We need 2,500 pulleys a year to turn a robot's hollow forearm shaft, 25 mm outside, from a motor 87.5 mm away at equal speed, with an HTD 5M belt 325 long and 15 wide and a peak of 2.9 Nm. The datum is the face of the shaft's bearing, whose inner ring ends at 28.8 diameter and whose fixed housing lies level with it: the shaft reaches 15 beyond, its 3 × 3 × 8 key is centred at 9 and stands 1.5 proud, the belt's middle runs at 14, and the next pulley begins at 23.3. The pulley must also hold the outer ring of a 15 × 24 × 5 bearing at 18 to 23, for a second shaft inside the first, and the motor's pulley guides the belt on its far side.

Belt and distance settle the teeth: (325 − 2 × 87.5) / 5 = 30 on each pulley. The peak belt pull is 2.9 / 0.0239 = 120 N, so aluminium 6061 will do. The blank is turned, the teeth are milled and the keyway slotted. A keyway that ended in solid metal at 13.5 couldn't be slotted, as the tool would have no run-out. So the bore has a turned groove 29 across from 12 to 15, up to the step. It clears the keyway's corners, which reach 28.8 across; the key's straight flanks end at 11.5 and lose nothing.

A hub 28.5 across and 4 long rests on the bearing's inner ring only, and keeps the flange off the fixed housing. The keyway is 1.8 deep and slits the hub's 1.75 wall; the hub is only a spacer, so this does no harm once the slit is deburred. There is one flange, 52 across, on that side. The toothed part is 17 wide for the 15 mm belt.

The bore steps from 25 to 21, which stops against the shaft's end, and opens to a 24 mm bearing seat. The whole is 23 long and stays 0.3 clear of the next pulley. An M4 set screw goes in between the belt's edges and presses on the key, so it holds the pulley axially while the key takes the torque.

The part in FreeCAD (millimetres):

```python
"""A4 pulley."""

import math
import FreeCAD as App
import Part
from FreeCAD import Vector

SEAT_GRIP = 0.012  # N7 seat of a bearing that has one shoulder
KEY_W = 3
KEY_UP = 1.5
KEY_PLAY = 0.3
X, Y, Z = Vector(1, 0, 0), Vector(0, 1, 0), Vector(0, 0, 1)
BELT_PITCH = 5
PITCH_LINE = 0.57
GROOVE_R, GROOVE_DEPTH, GROOVE_FLARE, TIP_R = 1.6, 2.2, 6, 0.5  # the HTD 5M groove
TEETH, HUB_D, HUB_L, WIDTH, SCREW_Z = 30, 28.5, 4, 17, 9
BORES = ((25, 15), (21, 3), (24 - SEAT_GRIP, 5))  # (diameter, length) from the flange's end
EDGE = 0.3
SCREW_D, RELIEF_D = 4, 4.5
PULLEY_FLANGE = 2  # the two pulleys of a belt have their flanges on opposite sides
RUN_OUT_D, RUN_OUT_W = 29, 3  # groove before the bore's step, where the keyway's slotting tool runs out


def turn_by(v, angle):
    return App.Rotation(Z, angle).multVec(v)


def unit(v):
    return Vector(v).normalize()


def spin(profile):
    """Revolves (radius, z) points about the z axis."""
    points = [Vector(r, 0, z) for r, z in profile]
    return Part.Face(Part.makePolygon(points + points[:1])).revolve(Vector(0, 0, 0), Z, 360)


def pulley_outline(r, z):
    """Each groove has a round bottom, flanks that flare outward and rounded tips."""
    centre = Vector(r - GROOVE_DEPTH + GROOVE_R, 0, 0)
    along, across = turn_by(X, GROOVE_FLARE), turn_by(Y, GROOVE_FLARE)
    aside = centre.dot(across) + GROOVE_R + TIP_R
    tip = across * aside + along * math.sqrt((r - TIP_R) ** 2 - aside ** 2)
    side = [centre + across * GROOVE_R, tip - across * TIP_R, tip + unit(unit(tip) - across) * TIP_R, unit(tip) * r]
    groove = [Vector(p.x, -p.y, 0) for p in side[::-1]] + [centre - X * GROOVE_R] + side + [turn_by(X * r, 180 / TEETH)]
    points = [turn_by(p, 360 * k / TEETH) + Z * z for k in range(TEETH) for p in groove]
    points.append(points[0])
    edges = []
    for k in range(0, len(points) - 1, len(groove)):
        for a, b in ((0, 2), (2, 3), (3, 5), (5, 6), (6, 8), (8, 10)):
            run = points[k + a:k + b + 1]
            edges.append(Part.Arc(*run).toShape() if len(run) == 3 else Part.LineSegment(*run).toShape())
    return Part.Face(Part.Wire(edges))


tip_radius = round(TEETH * BELT_PITCH / math.tau - PITCH_LINE, 2)
hub_r = HUB_D / 2
flange_r = (round(2 * tip_radius) + 5) / 2
flange_top = HUB_L + PULLEY_FLANGE
top = flange_top + WIDTH

# hub and flange, with every standing edge chamfered
blank = spin([
    (0, 0), (hub_r - EDGE, 0), (hub_r, EDGE), (hub_r, HUB_L),
    (flange_r - EDGE, HUB_L), (flange_r, HUB_L + EDGE),
    (flange_r, flange_top - EDGE), (flange_r - EDGE, flange_top), (0, flange_top),
])
toothed = pulley_outline(tip_radius, flange_top).extrude(Z * WIDTH)
piece = blank.fuse(toothed).removeSplitter()

# the stepped bore with its run-out groove
(bore, length), (step_d, step_l), (seat_d, seat_l) = BORES
seat_z = length + step_l
piece = piece.cut(spin([
    (0, 0), (bore / 2 + EDGE, 0), (bore / 2, EDGE), (bore / 2, length - RUN_OUT_W),
    (RUN_OUT_D / 2, length - RUN_OUT_W), (RUN_OUT_D / 2, length),
    (step_d / 2 + EDGE, length), (step_d / 2, length + EDGE),
    (step_d / 2, seat_z - EDGE), (step_d / 2 + EDGE, seat_z),
    (seat_d / 2, seat_z), (seat_d / 2, top - EDGE), (seat_d / 2 + EDGE, top), (0, top),
]))

# A radial set screw hole, relieved from outside where the wall is thick.
start = bore / 2 + 2 * SCREW_D
screw_depth = start - bore / 2 + SCREW_D / 2
piece = piece.cut(Part.makeCylinder(RELIEF_D / 2, tip_radius - start, Vector(start, 0, SCREW_Z), X))
piece = piece.cut(Part.makeCylinder(SCREW_D / 2, screw_depth, Vector(start - screw_depth, 0, SCREW_Z), X))

# A keyway, and a set screw that bears on the key.
piece = piece.cut(Part.makeBox(bore / 2 + KEY_UP + KEY_PLAY, KEY_W, length - RUN_OUT_W / 2, Vector(0, -KEY_W / 2, 0)))

result = piece.removeSplitter()
Part.show(result)
```
